Where two housings of a robot arm turn against each other a 0.8 mm seam stays open. A ring behind it keeps dust out and closes the gap without loading the motor.

- It sits on the output flange, a rim of 107.06 mm diameter, and goes round with it.
- It runs inside the housing's bore of 110 mm, which has a 0.5 mm chamfer at its mouth.
- Along the axis there is 5.0 mm, from the neighbouring link's face to the gear's fixed ring. The first 0.8 mm is the open seam.
- The joint turns up to 360° each way at 180°/s.
- No lubricant can be added later.
- It carries no load; the gear's own bearing does that.
- 75 a year.

PTFE slides dry, so it needs no grease for life. At 180°/s the rim moves at only 3.14 x 55 = 173 mm/s.

The bore is 106.5 mm, 0.56 mm smaller than the flange's rim, so the ring holds by its own stretch and turns with the flange. Outside it is 109.3 mm before stretching and just under 109.9 mm on the flange, which leaves a little under 0.1 mm all round in the housing. It closes the seam without rubbing hard.

It needs that much stretch for a warm joint. PTFE grows by about 0.0001 per K more than aluminium, which is 0.011 mm on this diameter. With a bore of 107 mm the stretch would be 0.06 mm, and gone after 6 K. Hanging to one side, such a loose ring, 109.8 mm outside, could touch the housing after 12 K, and after 18 K it would touch all round. Of the 0.56 mm, 30 K take 0.33 mm, and the rest is left for creep.

At 4.7 mm wide it fills the seam and reaches 3.9 mm into the housing, and still keeps 0.3 mm from the gear's fixed ring. A 0.3 mm chamfer on the outer edge that goes in first helps it past the housing's mouth.

A plain section like this is turned and parted from PTFE tube, several from one chucking.

CAD program (CadQuery, mm):

```python
"""Large slide ring."""

import cadquery as cq

EDGE = 0.3  # broken edge
SLIDE_RING = dict(wall=1.5, width=4.7, play=0.1, under=0.25)  # under: taken off both radii, so that it grips the flange in a warm joint too

LARGE = dict(gear=55)  # size 25

j = LARGE

# at its free size; the flange stretches it
bore = j["gear"] - SLIDE_RING["wall"] - SLIDE_RING["under"]
rim = j["gear"] - SLIDE_RING["play"] - SLIDE_RING["under"]
body = (
    cq.Workplane("XY")
    .circle(rim)
    .extrude(SLIDE_RING["width"])
    .edges(">Z")
    .chamfer(EDGE)
    .faces(">Z")
    .workplane(origin=(0, 0, SLIDE_RING["width"]))
    .hole(2 * bore)
)

result = body
```
